Closes one end of a worm gear's barrel on a water cannon and holds the worm's bearing in. Two per machine, 200 a year. Datum: the barrel's end face; positive is outwards.

- Barrel: 42 mm bore, end face 56 mm wide, M5 threads on a 44 mm square.
- The bearing's outer ring, 42 mm, ends at −4. A shim, nominally 1 mm, lies on it and sets the end play.
- The worm's 12 mm stem passes through, turning, with a 12 × 22 × 7 shaft seal.
- A hand knob's hub starts at +10.
- Thrust: 180 N m on a wheel of 48 mm pitch radius pushes the worm outwards with 3.75 kN.
- Keeps grease in and hose water out.

The cover is a square plate with a round nose, so I mill it from 6061-T6 plate in two set-ups.

The plate is 56 × 56 × 8 mm and matches the barrel's face. 8 mm takes the 7 mm seal in a 22 mm H8 bore, with 1 mm over for a lead-in, and leaves 2 mm to the knob. The seal's rubber jacket is up to 0.3 mm larger than the bore, and a sharp outer edge can shave it on the way in. So a chamfer, 1 mm long at 20° to the axis, opens that edge to 22.7 mm; the seal sits below it, from 0 to +7.

The nose is 3 mm long, which with the 1 mm shim fills the 4 mm down to the bearing. It measures 41.94 mm outside, so it centres the seal on the worm, and 36 mm inside, so it presses through the shim on the outer ring alone. A 0.4 mm chamfer leaves 311 mm² at its end, which thrust loads with 3,750 / 311 = 12 MPa.

Four 5.5 mm holes on the 44 mm square take M5 screws, at about 940 N each under full thrust. The face is plain, without a groove, because sealant closes the joint.

The part in build123d (millimetres):

```python
"""Worm cover."""

import math
from functools import cache
from build123d import *

def corners_of(length, width, about=(0, 0)):
    return [(about[0] + i * length / 2, about[1] + j * width / 2) for i, j in ((-1, -1), (1, -1), (1, 1), (-1, 1))]


CLEAR = {3: 3.4, 4: 4.5, 5: 5.5, 6: 6.6, 8: 9, 10: 11, 12: 13, 16: 18}
BEARINGS = {"3204": (20, 47, 20.6), "6009": (45, 75, 16), "6915": (75, 105, 16), "7004": (20, 42, 12), "6805": (25, 37, 7)}
WORM_SHIM = 1
BARREL_HALF = 28
BARREL_END = 61
BARREL_SCREWS = corners_of(44, 44)
WORM_BEARING = 45
END_PLATE = 8
PILOT_BORE = 36
WORM_SEAL_D = 22
SEAL_LEAD, SEAL_LEAD_ANGLE = 1, 20  # the chamfer's length, and its angle to the axis
DOWN = (Align.CENTER, Align.CENTER, Align.MAX)


def outline(points, plane=Plane.XY):
    """A sketch through corners (x, y) or (x, y, radius)."""
    spots, runs = [Vector(p[:2]) for p in points], []
    for k, (corner, spot) in enumerate(zip(points, spots)):
        back, on = ((other - spot).normalized() for other in (spots[k - 1], spots[(k + 1) % len(spots)]))
        half, radius = math.radians(back.get_angle(on) / 2), sum(corner[2:])
        leg, crown = radius / math.tan(half), radius / math.sin(half) - radius
        runs.append([spot + back * leg, spot + (back + on).normalized() * crown, spot + on * leg] if radius else [spot])
    edges = []
    for run, following in zip(runs, runs[1:] + runs[:1]):
        edges += [Edge.make_three_point_arc(*run)] if len(run) > 1 else []
        edges.append(Edge.make_line(run[-1], following[0]))
    with BuildSketch(plane) as sketch:
        make_face(edges)
    return sketch.sketch


def slab(points, thickness, plane=Plane.XY, mode=Mode.ADD):
    """Extrudes an outline along its plane's normal."""
    extrude(outline(points, plane), amount=thickness, dir=plane.z_dir, mode=mode)


def rounded(length, width, radius, about=(0, 0)):
    return [(*p, radius) for p in corners_of(length, width, about)]


def turned(corners, at=Plane.XY, mode=Mode.ADD):
    """Revolves a half section of corners (diameter, z) or (diameter, z, chamfer) about the normal of at."""
    spots, points = [Vector(c[0] / 2, c[1]) for c in corners], []
    for k, (corner, spot) in enumerate(zip(corners, spots)):
        beside = (spots[k - 1], spots[(k + 1) % len(spots)])
        points += [spot + (other - spot).normalized() * corner[2] for other in beside] if len(corner) > 2 else [spot]
    section = outline([(p.X, p.Y) for p in points], Plane(at.origin, at.x_dir, -at.y_dir))
    revolve(section.faces(), Axis(at.origin, at.z_dir), mode=mode)


def drilled(plane, points, diameter, depth):
    """Plain holes that go into the face at plane."""
    with Locations(plane), Locations(*points):
        Cylinder(diameter / 2, depth, align=DOWN, mode=Mode.SUBTRACT)


def end_plate(bore, shim=0):
    """The square flange and the pilot that holds a worm bearing in."""
    nose = WORM_BEARING + BEARINGS["7004"][2] + shim - BARREL_END
    slab(rounded(2 * BARREL_HALF, 2 * BARREL_HALF, 5), END_PLATE)
    turned([(PILOT_BORE, 0), (PILOT_BORE, nose), (BEARINGS["7004"][1] - 0.06, nose, 0.4), (BEARINGS["7004"][1] - 0.06, 0)])
    drilled(Plane.XY.offset(END_PLATE), BARREL_SCREWS, CLEAR[5], END_PLATE)
    drilled(Plane.XY.offset(END_PLATE), [(0, 0)], bore, END_PLATE)


@cache
def make_worm_cover():
    with BuildPart() as cover:
        end_plate(WORM_SEAL_D, WORM_SHIM)
        seat, mouth = END_PLATE - SEAL_LEAD, WORM_SEAL_D + 2 * SEAL_LEAD * math.tan(math.radians(SEAL_LEAD_ANGLE))
        turned([(0, seat), (WORM_SEAL_D, seat), (mouth, END_PLATE), (0, END_PLATE)], mode=Mode.SUBTRACT)  # leads the seal in
    return cover.part


result = make_worm_cover()
```
